- Purpose: the main buoyancy of an underwater vehicle for 600 m, set as high as possible. Datum: the hull's axis; x aft, z up; both sides alike.
- Below: a hull tube of 130 mm, and frame rails with their top at z = 4.
- Ends: hull clamps with faces at x = −198 and 76.
- Above: a fairing 3 mm thick. At x = −170, −110, −50, 10 and 70 its outside is 119, 124, 123, 119 and 110 mm high in the middle, and falls toward a wing of 86, 58, 50, 48 and 45 mm that is rounded off at its edge. It reaches 138, 178, 200, 204 and 200 mm to each side.
- Upright posts of 13 mm at (−160, 106), (−66, 100), (−17, 168) and (56, 149). A bolt head at (22, 160), and a screw head of 7 mm at (−53, 97.5), both on the rail.
- Upright thruster ducts with their walls: radius 59 mm about (−110, 161) and (136, 161).
- A screw boss reaches in to y = 183 at x = −44.
- It lifts out upward. 20 a year.

Hollow floats would have to withstand 60 bar, so I use solid syntactic foam of 400 kg/m³, which lifts 0.6 kg per litre in the sea. It is rigid and won't squeeze past anything, so each neighbour needs its own clearance.

One block spans the hull like a saddle. It is milled from a sawn blank, first the tunnel of 65.5 mm radius, then the crown, which follows the fairing 0.5 mm inside it. The fairing then holds it down without screws.

Seen from above, the block is 98 mm to each side at the front, just inside the post at y = 106. From x = −48 it widens to 188 mm and fills the wing between the two thrusters. It ends at x = −196 and 75.5, short of the clamps. Hollows of 14 mm radius clear the post at (−66, 100) with the screw head beside it, and the boss, and 15 mm holes pass the wing's posts and the bolt head.

The model, in CadQuery:

```python
"""Upper foam."""

import math
import cadquery as cq

SIDES = (1, -1)
SHELL_ROWS = [
    (-261, 88, 2.0, 88, 88, 88, 88),
    (-240, 103, 2.1, 99, 97, 101, 99),
    (-210, 119, 2.2, 110, 102, 110, 100),
    (-170, 138, 2.5, 119, 86, 115, 80),
    (-110, 178, 3.6, 124, 58, 116, 50),
    (-50, 200, 4.6, 123, 50, 113, 42),
    (10, 204, 5.0, 119, 48, 108, 40),
    (70, 200, 4.6, 110, 45, 101, 39),
    (136, 172, 4.0, 93, 42, 92, 39),
    (190, 142, 3.6, 74, 40, 78, 39),
    (235, 123, 3.6, 55, 38, 52, 35),
    (262, 112, 3.6, 39, 30, 33, 27),
    (274, 104, 3.6, 25, 21, 21, 19),
    (280, 96, 3.6, 11, 10, 10, 9),
]
HUMP_Y = 150  # where back and belly run out into the wing
WALL, FOAM_GAP = 3, 0.5
FLANK_POSTS = [(-236, 84, 37), (-160, 106, 37), (-66, 100, 37), (106, 86, 37), (-17, 168, 22), (56, 149, 22)]  # x, y, height of the screw's seat
FRONT_ROOT_Y = 110
TAB_Y = 196
FRONT_POD_SCREWS = [(-205, FRONT_ROOT_Y, 36), (-205, FRONT_ROOT_Y, -36), (-44, TAB_Y, 9)]
BOSS_L = 13
TUBE_L = 380
TUBE_D = 130
RAIL_T = 8
WING_WEIGHT_AT = (22, 160)
FOAM_X = (-196, 75.5)
FOAM_WAIST = 98
FOAM_WING = (-48, 188)
FOAM_RELIEF = 14
FOAM_HOLE = 15
BOSS_RELIEF_Y = TAB_Y - BOSS_L - 2 + FOAM_RELIEF
Z = cq.Vector(0, 0, 1)


def running(lengths):
    """The distance from the start to each joint of a chain of lengths."""
    out = [0]
    for length in lengths:
        out.append(out[-1] + length)
    return out


def last_before(marks, s):
    """The index of the last of the rising marks that is not beyond s."""
    return sum(mark <= s for mark in marks) - 1


def smooth(rows, count):
    """Rows at even steps, on curves that pass through the given ones without overshoot."""
    steps = [math.hypot(b[0] - a[0], max(abs(v - u) for u, v in zip(a[1:4], b[1:4]))) for a, b in zip(rows, rows[1:])]
    rates = [[(v - u) / h for u, v in zip(a, b)] for a, b, h in zip(rows, rows[1:], steps)]
    slopes = [rates[0], *([2 * p * q / (p + q) if p * q > 0 else 0 for p, q in zip(a, b)] for a, b in zip(rates, rates[1:])), rates[-1]]
    starts, out = running(steps), []
    for i in range(count):
        s = i * starts[-1] / (count - 1)
        k = min(last_before(starts, s), len(steps) - 1)
        t, h = (s - starts[k]) / steps[k], steps[k]
        out.append([(1 + 2 * t) * (1 - t) ** 2 * a + t * (1 - t) ** 2 * h * p + t * t * (3 - 2 * t) * b + t * t * (t - 1) * h * q for a, b, p, q in zip(rows[k], rows[k + 1], slopes[k], slopes[k + 1])])
    return out


def section(x, half, full, crown, wing, base):
    """One half of the outline across the shell: a rounded wing with a hump on it."""
    fine = []
    for k in range(401):
        c, s = math.cos(k * math.pi / 400), math.sin(k * math.pi / 400) if 0 < k < 400 else 0
        y = half * math.copysign(abs(c) ** (2 / full), c)
        hump = max(1 - (y / HUMP_Y) ** 2, 0) ** 2
        fine.append(cq.Vector(x, y, base + (wing - base + (crown - wing) * hump) * s ** (2 / full)))
    run = running((b - a).Length for a, b in zip(fine, fine[1:]))
    spots = [(last_before(run, s), s) for s in (run[-1] * k / 20 for k in range(1, 20))]
    points = [fine[0], *(fine[i] + (fine[i + 1] - fine[i]) * ((s - run[i]) / (run[i + 1] - run[i])) for i, s in spots), fine[-1]]
    ways = [Z * (way * run[-1] / 20) for way in SIDES]
    curve = cq.Edge.makeSpline(points, tangents=ways, parameters=list(range(21)), scale=False)
    return cq.Wire.assembleEdges([curve, cq.Edge.makeLine(points[-1], points[0])])


def skin(inset):
    """The room inside the shell's body above the parting, that far in from its outside."""
    rows = [(r[0], r[1], *r[3:5], r[2]) for r in SHELL_ROWS]
    near = [(rows[max(k - 1, 0)], rows[min(k + 1, len(rows) - 1)]) for k in range(len(rows))]
    rows = [(r[0], *(r[i] - inset * math.hypot(1, (b[i] - a[i]) / (b[0] - a[0]), 0.5 * (i > 1)) for i in (1, 2, 3)), r[4]) for r, (a, b) in zip(rows, near)]
    rows = [(rows[0][0] - 0.5, *rows[0][1:]), *rows[1:-1]]
    return cq.Solid.makeLoft([section(x, half, full, crown, wing, -1) for x, half, crown, wing, full in smooth(rows, 34)])


def foam_block(height):
    """The whole foam block before it is trimmed to the shell; it clears the posts, the pods' bosses and the thrusters' notches."""
    (front, rear), (wing_x, wing_y) = FOAM_X, FOAM_WING
    return (
        cq.Workplane("XY", origin=(0, 0, RAIL_T / 2))
        .moveTo(front, 0)
        .lineTo(rear, 0)
        .lineTo(rear, wing_y)
        .lineTo(wing_x, wing_y)
        .lineTo(wing_x, FOAM_WAIST)
        .threePointArc((wing_x - FOAM_RELIEF, FOAM_WAIST - FOAM_RELIEF), (wing_x - 2 * FOAM_RELIEF, FOAM_WAIST))
        .lineTo(front, FOAM_WAIST)
        .close()
        .extrude(height)
        .pushPoints([(x, BOSS_RELIEF_Y) for x, y, z in FRONT_POD_SCREWS if y == TAB_Y])
        .circle(FOAM_RELIEF)
        .cutBlind(height)
        .pushPoints([*[p[:2] for p in FLANK_POSTS[-2:]], WING_WEIGHT_AT])
        .circle(FOAM_HOLE / 2)
        .cutBlind(height)
        .mirror("XZ", union=True)
    )


tube = cq.Workplane("YZ").circle(TUBE_D / 2 + FOAM_GAP).extrude(TUBE_L, both=True)
room = cq.Workplane(obj=skin(WALL + FOAM_GAP))

result = foam_block(150).intersect(room).cut(tube)
```
